A bought index plunger locks the tank of a spraying drone to its frame, and it needs a mount under the frame's bottom plate. The plunger has an M16 x 1.5 thread, 26 mm long, behind a 19 mm hexagon, and its axis is level, 22 mm below the plate. The plate is 2 mm thick and has two 4.5 mm holes, 12 mm to either side of that axis and 6 mm inboard of the hexagon's seat. If the aircraft drops suddenly, the tank pushes the 8 mm pin up with about 90 N, 30 mm inboard of the seat. 600 a year.

The mount needs one cross thread and two threads from above, so a plain block does: 6061 flat bar, sawn to 12 × 36 × 35 mm, then drilled and tapped in a jig. A bent bracket would be too thin to thread for M16.

The M16 thread runs through all 12 mm, eight turns of it. The block ends 13 mm below the axis, which leaves 5 mm of metal under the thread, and 10 mm at each side.

Two M4 holes enter the top in the middle of its thickness, 13 mm deep with 10 mm of thread. They end well clear of the M16 bore.

The pin's load tips the block about its inboard edge, 18 mm from the load, with 90 × 18 = 1,620 N·mm. The screws are 6 mm from that edge, so they take 270 N, or 135 N each, which an M4 holds easily.

CAD program (CadQuery, mm):

```python
"""Latch block. About the pin's axis, on the face that the plunger seats on."""

import cadquery as cq

BOTH = (1, -1)
M4 = 4
ARM_Z, FRAME_H, PLATE_T = 280, 40, 2
LOW_Z = ARM_Z - FRAME_H / 2
BELLY_Z = LOW_Z - PLATE_T

PITCH = {3: 0.5, 4: 0.7, 5: 0.8, 16: 1.5}
LATCH_Z = 236
LATCH_BLOCK = (12, 36, 35)
LATCH_THREAD = (16, 1.5, 26)
LATCH_SCREWS = [(-LATCH_BLOCK[0] / 2, t * 12) for t in BOTH]

block = (
    cq.Workplane("XY", origin=(-LATCH_BLOCK[0], 0, BELLY_Z - LATCH_Z - LATCH_BLOCK[2]))
    .box(*LATCH_BLOCK, centered=(False, True, False))
    .faces(">Z")
    .workplane(origin=(0, 0, 0))
    .pushPoints(LATCH_SCREWS)
    .hole(M4 - PITCH[M4], 13)
    .faces(">Z")
    .workplane(origin=(0, 0, 0))
    .pushPoints(LATCH_SCREWS)
    .hole(M4, 10)
    .faces(">X")
    .workplane(origin=(0, 0, 0))
    .hole(LATCH_THREAD[0])
)

result = block
```
